A tapered steel pin on a robot's wrist finds this bush each time a tool is picked up, and the fit between them sets where the tool sits. The pin's cylindrical land is 29.93 across before 5 µm of plating and reaches 16 below the robot half's face; its tip is 25.5 across and may arrive 1.5 off centre. The bush sits in an aluminium body, in a 42 H7 seat 19.5 deep, with its top 0.5 below the coupling face and a 31 hole beneath. It takes 23 kN sideways, must stay tight from 5 to 80 °C, and may leave no more than 0.1 of play. The yearly need is 300.

Wear on the bore is lost accuracy, so I use D2 tool steel: turned from bar, hardened to 58 HRC, ground inside and out, and thinly nickel plated.

The outside is 42.08, a 0.08 press. Aluminium grows more than steel, and at 80 °C the seat opens by about 0.03 relative to the bush, so it is still tight. Pressing also closes the bore by about 0.035. I therefore grind it to 30.03; plating and pressing bring the play down from 0.10 to about 0.05.

The length is 19, which fills the seat to 0.5 below the face. A 1.5 chamfer widens the mouth to 33, so the pin's tip can arrive 3.7 off centre. Below the chamfer 14 mm of land bears, and 23 kN over 14 × 30 is 55 MPa.

CAD program (CadQuery, mm):

```python
"""Alignment bush. z = 0 is its top, 0.5 below the coupling face."""

import cadquery as cq

EDGE = 0.5
PIN_D = 30
BUSH_D = 42
BUSH_LEAD = 1.5
BUSH_L = 19
BUSH_PRESS = 0.08
BUSH_BORE = PIN_D + 0.03

outside = BUSH_D + BUSH_PRESS
bush = (
    cq.Workplane("XY")
    .circle(outside / 2)
    .extrude(-BUSH_L)
    .edges("%CIRCLE")
    .chamfer(EDGE)
    .faces(">Z")
    .workplane()
    .hole(BUSH_BORE)
    .faces(">Z")
    .edges(cq.selectors.RadiusNthSelector(0))
    .chamfer(BUSH_LEAD)
)

result = bush
```
